The front axle of a light vehicle rocks about a lengthwise pivot and must come to rest at 4° each way. The stop sits under a chassis rail, 120 mm out from the pivot. The rail's underside is 25.4 mm wide and lies 80 mm above the pivot's axis; the axle beam's flat top is 19 mm above that axis when level. In the same place stands a coil spring, 20 mm outside and 61 mm long when the axle is level, which centres the axle and has to be kept upright. When a wheel drops into a rut, the beam may strike with 3 kN. Mud and water. One on each side, 100 a year.

One piece of square tube can be stop and spring guide at once. I use 25.4 mm S235 tube with a 1.2 mm wall: as wide as the rail, and 23 mm inside, so the spring has 1.5 mm all round.

The length sets the angle. At 4° the beam's top, below the tube's outer edge at 132.7 mm, has risen to 19.1 + 132.7 x tan 4° = 28.4 mm above the axis. That leaves 80 − 28.4 = 51.6 mm of tube, which encloses most of the spring.

The tilted beam first meets the outer wall alone, and of that only the 20.6 mm between the tube's 2.4 mm corners: 3,000 / (20.6 x 1.2) = 121 MPa, which the steel takes.

Sawn, tumbled so that no burr catches the spring, welded on and powder coated with the chassis. The rail closes the tube's top, and powder reaches only some 25 mm up the inside, so cavity wax is sprayed in before the spring.

The part in build123d (millimetres):

```python
"""Bump stop. It is drawn lying along x, which counts up from the ground: the pivot's axis is at x = 170, the rail's underside at x = 250."""

import functools
import math
from collections import namedtuple
from build123d import *

DOWN = (0, 0, -1)
LEFT = (0, -1, 0)
PITCH = {2: 0.4, 3: 0.5, 4: 0.7, 5: 0.8, 6: 1, 8: 1.25, 10: 1.5, 12: 1.75, 16: 2}
RAIL = 30
RIM_Z = 745
STOP_RAIL_Z = 500
FENDER_T = 1.9
TUBE = 25.4
TUBE_GAUGE = 1.2
TUBE_R = 2.4
STEEL = 4.76
REAR_FENDER_Z = 450
Wheel = namedtuple("Wheel", "x radius width rim lugs")
FRONT_WHEEL = Wheel(-310, 170, 134, 95, 22)
CHASSIS_X = (-400, 490)
CHASSIS_Y = 120
CHASSIS_Z = 250
POST_X = (-340, 432)
CHASSIS_TOP, SHELF_TOP = CHASSIS_Z + TUBE, REAR_FENDER_Z - FENDER_T
OUTRIGGER_X, OUTRIGGER_Y, BODY_SCREW_Y = (POST_X[0] + TUBE, 500), 255, 232
BEAM = 38.1
ROCK = 4
STRUT_Z = 480
SHELF_SCREW_X = (-190, 296)
CUT = Mode.SUBTRACT
Bore = namedtuple("Bore", "at along d depth tap sink seat ream pitch", defaults=(0, 0, None, False, None))


@functools.cache
def drill_shape(d, depth, tap, sink, seat, pitch):
    core = (d - (pitch or PITCH[d])) / 2 if tap else d / 2
    mouth = [(sink / 2, 0), (d / 2, (sink - d) / 2)] if sink else [(seat[0] / 2, 0), (seat[0] / 2, seat[1]), (d / 2, seat[1])] if seat else [(d / 2, 0)]
    thread = [(d / 2, tap), (core, tap)] if tap else []
    wall = [(0, 0), *mouth, *thread, (core, depth), (0, depth + 0.6 * core)]
    return Solid.revolve(Face(Wire.make_polygon([(r, 0, z) for r, z in wall])), 360, Axis.Z).rotate(Axis.Z, 20)


def drill(holes):
    """Cuts the holes; threads are plain, at their major diameter."""
    if holes:
        add([drill_shape(h.d, h.depth, h.tap, h.sink, h.seat, h.pitch).moved(Plane(h.at, z_dir=h.along).location) for h in holes], mode=CUT)


Cut = namedtuple("Cut", "ends holes")
OPEN_ENDED, END_BREAK = ("End rail", "Bearer", "Side brace", "Camera mast", "Stop rail", "Chassis rail", "Outrigger"), 0.25  # the sawn ends of these are brushed; the bump stop is tumbled, and drawn with sharp edges


def tube_holes(*xs):
    return [Bore((x, 0, TUBE / 2), DOWN, 9.6, TUBE + 2) for x in xs]


def vent(x):
    return [Bore((x, TUBE / 2, 0), LEFT, 4, 4)]


STOP_FOOT_TOP = STOP_RAIL_Z - RAIL / 2 - STEEL
BUMP_Z = FRONT_WHEEL.radius + BEAM / 2 / math.cos(math.radians(ROCK)) + (CHASSIS_Y + TUBE / 2) * math.tan(math.radians(ROCK))
TUBES = {
    "Chassis rail": Cut(CHASSIS_X, []),
    "Cross tube": Cut((TUBE / 2 - CHASSIS_Y, CHASSIS_Y - TUBE / 2), vent(80)),
    "Deck post": Cut((CHASSIS_TOP, RIM_Z - RAIL - STEEL), vent(CHASSIS_TOP + 30) + [Bore((STRUT_Z, TUBE / 2, 0), LEFT, 9.6, TUBE + 2)]),
    "Shelf tube": Cut((POST_X[0] - TUBE / 2, OUTRIGGER_X[1] - TUBE / 2), tube_holes(*SHELF_SCREW_X)),
    "Outrigger": Cut((-OUTRIGGER_Y, OUTRIGGER_Y), tube_holes(-BODY_SCREW_Y, BODY_SCREW_Y)),
    "Stop post": Cut((SHELF_TOP, STOP_FOOT_TOP), vent(SHELF_TOP + 15)),
    "Bump stop": Cut((BUMP_Z, CHASSIS_Z), []),
}
name = "Bump stop"

x0, x1 = TUBES[name].ends
with BuildPart() as part:
    with BuildSketch(Plane.YZ.offset(x0)):
        RectangleRounded(TUBE, TUBE, TUBE_R)
        RectangleRounded(TUBE - 2 * TUBE_GAUGE, TUBE - 2 * TUBE_GAUGE, TUBE_R - TUBE_GAUGE, mode=CUT)
    extrude(amount=x1 - x0)
    if name in OPEN_ENDED:
        chamfer(part.faces().filter_by(Axis.X).edges(), END_BREAK)
    drill(TUBES[name].holes)

result = part.part
```
